- Closes the front of a low inspection rover's body and carries its camera window and two lamps. 200 a year.
- Datum: middle of the outer face; x across, y back into the body, z up.
- Side walls: 14 mm thick, outer faces at x = ±99. Ledges at z = ±24.8 run from the front to y = 28.5; the corners ahead of them are cut at 45 degrees. M2.5 threads in the ledges at x = ±94, y = 23 are for holding this part.
- Lid and floor: start at y = 8 and seal by flat gaskets on z = ±27. Their M2.5 screws come at y = 17, x = 0 and ±90. The outer ones reach threads in the side walls; the middle ones find none.
- Camera: 14 mm lens through the centre; M4 screws pass at x = ±18.5, z = ±9.25.
- Lamps: M8 holders at x = ±55.5, z = 7.
- Splashed water, and knocks at 2 m/s.

The gaskets need flat strips above and below, and the face needs to be stiff, so one channel does both: 2 mm 5052-H32 sheet, laser cut, bent four times at 2 mm inside radius and powder coated.

It is 54 mm high outside, so its flanges lie on the ledges and their outer faces form the sealing planes. They reach back to y = 28, just short of the ledges' ends. Two 8 mm bevels follow the side walls' cut corners.

The holes at x = ±94 are countersunk to 5.7 mm, because an M2.5 head standing proud there would lift the gasket. They and the panel screws' holes are 3.2 mm, to take up the play of the bends. At x = 0 a 4.2 mm hole in each flange takes a blind clinch nut, which supplies the missing thread without opening the body to water.

The lens hole is 15 mm, 0.5 mm clear all round. The M4 holes are 4.5 mm and the lamp holes 8.4 mm.

CAD program (CadQuery, mm):

```python
"""Front wall."""

import cadquery as cq

BODY_W, BODY_L, WALL_H, BEVEL = 198, 256, 54, 8
SKIN, BEND_R = 2, 2  # sheet of the end walls
FLANGE = 28  # from an end wall's face to the edge of its flanges
SCREW_X = 90
END_SCREW_Y = 111
SCREW_IN = BODY_L / 2 - END_SCREW_Y
FRAME_X = 94
FRAME_Y = 105
FRAME_SINK = 5.7
CLEAR = {2.5: 3.2, 3: 3.4, 4: 4.5, 5: 5.5}  # clearance holes; those for M2.5 take up the play of the bends
CLINCH_D = 4.2
EYE_D = 15
BEZEL_SCREWS = (37, 18.5)
LAMP_X = 55.5
LAMP_UP = 7
LAMP_HOLE = 8.4


def frame_seats():
    """Countersunk screws hold both flanges of an end wall on the side walls."""
    return [
        cq.Workplane(cq.Plane(origin=(0, 0, side * WALL_H / 2), xDir=(side, 0, 0), normal=(0, 0, side)))
        for side in (1, -1)
    ]


def end_wall_blank():
    """Channel with bevelled corners; the origin is the middle of its face, the flanges point along +y."""
    wall = (
        cq.Workplane("XY")
        .box(BODY_W, FLANGE, WALL_H, centered=(True, False, True))
        .edges("|X and <Y")
        .chamfer(BEVEL)
        .edges("|X and (not >Y)")
        .fillet(BEND_R + SKIN)
        .faces(">Y or <X or >X")
        .shell(-SKIN)
    )
    top = cq.Workplane("XY", origin=(0, 0, WALL_H / 2))
    wall = (
        wall.copyWorkplane(top)
        .pushPoints([(-SCREW_X, SCREW_IN), (SCREW_X, SCREW_IN)])
        .hole(CLEAR[2.5])
    )
    wall = wall.copyWorkplane(top).pushPoints([(0, SCREW_IN)]).hole(CLINCH_D)
    for seat in frame_seats():
        wall = (
            wall.copyWorkplane(seat)
            .pushPoints([(x, BODY_L / 2 - FRAME_Y) for x in (-FRAME_X, FRAME_X)])
            .cskHole(CLEAR[2.5], FRAME_SINK, 90, depth=2 * SKIN)
        )
    return wall


openings = (
    cq.Workplane("XZ")
    .circle(EYE_D / 2)
    .rarray(*BEZEL_SCREWS, 2, 2)
    .circle(CLEAR[4] / 2)
    .pushPoints([(-LAMP_X, LAMP_UP), (LAMP_X, LAMP_UP)])
    .circle(LAMP_HOLE / 2)
    .extrude(-SKIN)
)

result = end_wall_blank().cut(openings)
```
